Hold down a 6.4 kg battery on a mower that works on 30° banks and bumps over stumps; a rimmed tray already keeps it from sliding. The battery is 180 mm wide, its top is 174.2 mm above the deck, and M6 studs rise from the deck 112 mm either side of its middle. Terminals stand on the top in two rows, 124 mm apart along the mower, a 6 mm foam pad goes between battery and holder, and the battery must come out with one spanner; we build 20 mowers a year.

Sideways forces are the tray's task, so this part only presses down. A flat aluminium bar, 20 × 3 mm, bent over the battery, is enough and needs no tool of its own. At 20 mm wide it passes easily between the two rows of terminals.

The inside height is 178.2 mm. That leaves 4 mm over the battery for a 6 mm pad, which is squeezed by 2 mm and keeps its grip when the machine shakes. Inside, the legs are 188 mm apart, 4 mm clear on each side, so the bar drops on without scraping the case.

The ends turn outward as feet, with 8 mm holes for the M6 studs to allow for the scatter of the bends. The bends have a 5 mm inside radius, and the holes lie far enough out for a flange nut to sit flat.

The part in FreeCAD (millimetres):

```python
"""Battery strap."""

import FreeCAD as App
import Part
from FreeCAD import Vector

BATTERY = (180, 170, 170)
TRAY_T = 1.2
MAT_T = 3
STRAP_W = 20
STRAP_STUD = 112
STRAP_T, STRAP_R, PAD_T, PAD_SQUEEZE = 3, 5, 6, 2
STRAP_HALF, STRAP_FOOT, STRAP_TOP = BATTERY[0] / 2 + 4, STRAP_STUD + 11, TRAY_T + MAT_T + BATTERY[2] + PAD_T - PAD_SQUEEZE
STRAP_LINE = [(-STRAP_FOOT, 0), (-STRAP_HALF, 0), (-STRAP_HALF, STRAP_TOP), (STRAP_HALF, STRAP_TOP), (STRAP_HALF, 0), (STRAP_FOOT, 0)]


def edges_at(shape, corners):
    """The edges across the strap at corners (x, z), on both legs."""
    centres = [Vector(side * x, 0, z) for x, z in corners for side in (-1, 1)]
    return [e for e in shape.Edges if any(e.CenterOfMass.distanceToPoint(c) < 0.001 for c in centres)]


# Section with sharp bends, STRAP_T thick outside the line
outer = STRAP_HALF + STRAP_T
top = STRAP_TOP + STRAP_T
outside = [(STRAP_FOOT, STRAP_T), (outer, STRAP_T), (outer, top), (-outer, top), (-outer, STRAP_T), (-STRAP_FOOT, STRAP_T)]
points = [Vector(x, -STRAP_W / 2, z) for x, z in STRAP_LINE + outside]
strap = Part.Face(Part.makePolygon(points + points[:1])).extrude(Vector(0, STRAP_W, 0))

# Inside and outside radii of the bends
strap = strap.makeFillet(STRAP_R, edges_at(strap, [(STRAP_HALF, STRAP_TOP), (outer, STRAP_T)]))
strap = strap.makeFillet(STRAP_R + STRAP_T, edges_at(strap, [(STRAP_HALF, 0), (outer, top)]))

# Stud holes
for x in (-STRAP_STUD, STRAP_STUD):
    strap = strap.cut(Part.makeCylinder(4, STRAP_T + 2, Vector(x, 0, -1)))

result = strap
Part.show(result)
```
